On two axes of a drilling head, a 16 mm ball screw moves a slide, and this part passes the force from the ball nut to the slide's plate: up to 4,200 N along the screw. Measured from the screw's axis, the plate's face is 33 mm above, with four M5 screws that reach 10.5 mm in, 20 mm either side and 24 mm apart lengthwise; the nut has a 28 mm body, 50 or 57 mm long including a 10 mm flange, with four M5 screws on a 38 mm circle. The fixed base lies 25 mm below the axis and guide blocks pass 33 mm to each side. The shop needs 240 a year.

Both axes have the same nut body and the same height to the plate, so one block serves both. It is milled from 6061-T6, 52 mm wide, 53 high and 40 long, and anodised. That leaves 7 mm to the guide blocks on each side and 5 mm to the base.

With the nut's 10 mm flange, 40 mm of length ends flush with the shorter nut. The 28 mm bore runs right through and has a 0.5 mm lead-in at the flange's end, so the nut enters straight. Under the bore, 6 mm of wall remains.

The force acts 33 mm below the plate and tries to tip the block. The moment is 4,200 × 33 = 139 N m. About the block's edge, the farther two screws take 2,040 N each, which is 144 MPa in an M5. All eight threads are 14 mm deep, more than the screws' reach.

CAD program (FreeCAD, mm):

```python
"""Nut housing.

The screw's axis is z, with the nut's flange against z = 0; the slide's plate lies toward +y and the base toward -y.
"""

import FreeCAD as App
import Part
from FreeCAD import Vector
import math

UP = Vector(0, 0, 1)
FORE = Vector(0, -1, 0)


def both(half, middle=0):
    return middle - half, middle + half


def grid(xs, ys, zs):
    """Every point that the given coordinates make."""
    return [Vector(x, y, z) for x in xs for y in ys for z in zs]


def corners(circle, z=0):
    """Four points at 45 degrees on a bolt circle."""
    return grid(both(circle / math.sqrt(8)), both(circle / math.sqrt(8)), [z])


GUIDE_15_TOP = 28  # HGR15 with HGH15CA
RAIL_SEAT_W = 5
SLIDE_W = RAIL_SEAT_W + GUIDE_15_TOP
NUT_D = 28
NUT_CIRCLE = 38
HOUSING_L = 40
HOUSING_HOLES = (20, 12)


def holes(shape, points, way, d, depth):
    return shape.cut([Part.makeCylinder(d / 2, depth, p, way) for p in points])


def lead_in(shape, point, way, d, size=0.5):
    return shape.cut(Part.makeCone(d / 2 + size, d / 2, size, point, way))


def slab(xs, ys, thickness, radius):
    """A block between limits on the XY plane, with round corners."""
    block = Part.makeBox(xs[1] - xs[0], ys[1] - ys[0], thickness, Vector(xs[0], ys[0], 0))
    upright = [e for e in block.Edges if e.BoundBox.ZLength > thickness / 2]
    return block.makeFillet(radius, upright)


housing = slab(both(26), (-20, SLIDE_W), HOUSING_L, 2)
housing = holes(housing, [Vector(0, 0, 0)], UP, NUT_D, HOUSING_L)
housing = lead_in(housing, Vector(0, 0, 0), UP, NUT_D)
housing = holes(housing, corners(NUT_CIRCLE), UP, 5, 14)
housing = holes(housing, grid(both(HOUSING_HOLES[0]), [SLIDE_W], both(HOUSING_HOLES[1], HOUSING_L / 2)), FORE, 5, 14)

result = housing
Part.show(result)
```
